Background: the top board of a nursery chest, 910 mm clear between the inner panels that hold it up. A removable changing surface lies on it for some years; afterwards its upper face is on show.

From the middle of the front edge:

- The front rail is 1,090 mm long, with cam bolts at 0 and ±352 mm and dowels at ±320 mm.
- Side boards, centred at ±535 mm, have cams 80 and 381 mm back and dowels 48 and 413 mm back. Inner panels at ±463 mm have dowels at the same depths.
- A 3 mm back panel, 1,065 mm wide, rises 5.5 mm into it, centred 462.5 mm back.
- Two steel wall brackets fit under the rear, behind the back panel, each with two 4 x 15 screws: at ±355 and ±385 mm, 486 mm back.
- Load: 445 N at the middle; the front rail helps.
- No mark may show from above. Yearly number: 2,000.

Everything is worked from below or from the front edge, so the upper face stays whole. The board is 16 mm MDF, 1,090 x 508 mm, routed, bored and lacquered.

Alone, it sees 445 x 910 / 4 over 508 x 16² / 6, about 5 MPa. That is modest for MDF, and the front rail takes part of it. Sag under this load is still to be tested.

The rear edge runs 22 mm past the bracket screws, so that they hold in full board. Their pilots are 13 mm deep and leave 3 mm above.

A groove, 3.8 mm wide and 6 mm deep, takes the back panel and stops about 10 mm short of each end, so it can't be seen from the side. Three cams for the front rail open downward, 34 mm behind the front edge. The side boards' bolts go into four 5 mm holes, with eight dowel holes beside them and above the inner panels. The upper edges are rounded to 1 mm.

The part in CadQuery (millimetres):

```python
"""Top."""

import cadquery as cq

WIDTH, DEPTH = 1090, 530
BOARD, THICK = 16, 22  # carcass and drawers; frame and changing top
FRAME_W = 90  # stiles and rails
SIDE_INSET = 2
SIDE_REAR = 494
EDGE_R = 1  # on the faces that a hand meets
BACK_T, BACK_INSET = 3, 8
GROOVE_DEPTH, GROOVE_PLAY = 6, 0.8
TRAY_D = 720
LEAF_D = 100
CAM_HOLE, CAM_DEPTH, CAM_SETBACK, BOLT_HOLE, BOLT_DEPTH, BOLT_WAY = 15.2, 12.5, 34, 5, 12, 8
DOWEL_D, DOWEL_L, DOWEL_IN_FACE, FACE_ROOM, EDGE_ROOM = 8, 30, 10, 1, 0.5
SHORT = (4, 15)
PILOT = 0.7
TIP_ROOM = 1
GRID = 32
CAM_FROM_END = 80
RAIL_CAM_X, RAIL_DOWEL_X = (-352, 0, 352), (-320, 320)
BRACKET_X = (-370, 370)
BRACKET_T = 3
BRACKET_PITCH = 30
BRACKET_ROWS = (22, 67, 112)
HANDS = -1, 1
OPEN_X = WIDTH / 2 - FRAME_W
INNER_X = WIDTH / 2 - SIDE_INSET - BOARD
BACK_Y = SIDE_REAR - BACK_INSET - BACK_T
SIDE_X, PANEL_X = INNER_X + BOARD / 2, OPEN_X + BOARD / 2  # middles of the boards
CAM_Y = THICK + CAM_FROM_END, BACK_Y - CAM_FROM_END
DOWEL_Y = CAM_Y[0] - GRID, CAM_Y[1] + GRID
TRAY_REAR = TRAY_D - LEAF_D

# The board lies with its underside up at z = 0 and its front edge at +y
MIDDLE_Y = (THICK + DEPTH) / 2
FRONT_Y = MIDDLE_Y - THICK

TOP_CAMS = [(h * SIDE_X, MIDDLE_Y - y) for h in HANDS for y in CAM_Y]
TOP_DOWELS = [(h * x, MIDDLE_Y - y) for h in HANDS for x in (PANEL_X, SIDE_X) for y in DOWEL_Y]
ANCHOR_SCREWS = [
    (x + h * BRACKET_PITCH / 2, MIDDLE_Y - TRAY_REAR + BRACKET_ROWS[2])
    for x in BRACKET_X
    for h in HANDS
]

top = (
    cq.Workplane("XY", origin=(0, 0, -BOARD))
    .box(WIDTH, DEPTH - THICK, BOARD, centered=(True, True, False))
    .faces("<Z")
    .edges()
    .fillet(EDGE_R)
)

# A round-ended groove along the board's length
top = (
    top.faces(">Z")
    .workplane(origin=(0, 0, 0))
    .center(0, MIDDLE_Y - (BACK_Y + BACK_T / 2))
    .slot2D(2 * (INNER_X + GROOVE_DEPTH) + BACK_T + GROOVE_PLAY, BACK_T + GROOVE_PLAY)
    .cutBlind(-GROOVE_DEPTH)
)

# Bolts, dowels, cams and screws in the underside
for spots, d, depth in (
    (TOP_CAMS, BOLT_HOLE, BOLT_DEPTH),
    (TOP_DOWELS, DOWEL_D, DOWEL_IN_FACE + FACE_ROOM),
    ([(x, FRONT_Y - CAM_SETBACK) for x in RAIL_CAM_X], CAM_HOLE, CAM_DEPTH),
    (ANCHOR_SCREWS, PILOT * SHORT[0], SHORT[1] + TIP_ROOM - BRACKET_T),
):
    top = top.faces(">Z").workplane(origin=(0, 0, 0)).pushPoints(spots).hole(d, depth)

# Dowels and bolt ways in the front edge
for xs, d, depth in (
    (RAIL_DOWEL_X, DOWEL_D, DOWEL_L - DOWEL_IN_FACE + EDGE_ROOM),
    (RAIL_CAM_X, BOLT_WAY, CAM_SETBACK),
):
    top = (
        top.faces(">Y")
        .workplane(origin=(0, FRONT_Y, -BOARD / 2))
        .pushPoints([(x, 0) for x in xs])
        .hole(d, depth)
    )

result = top
```
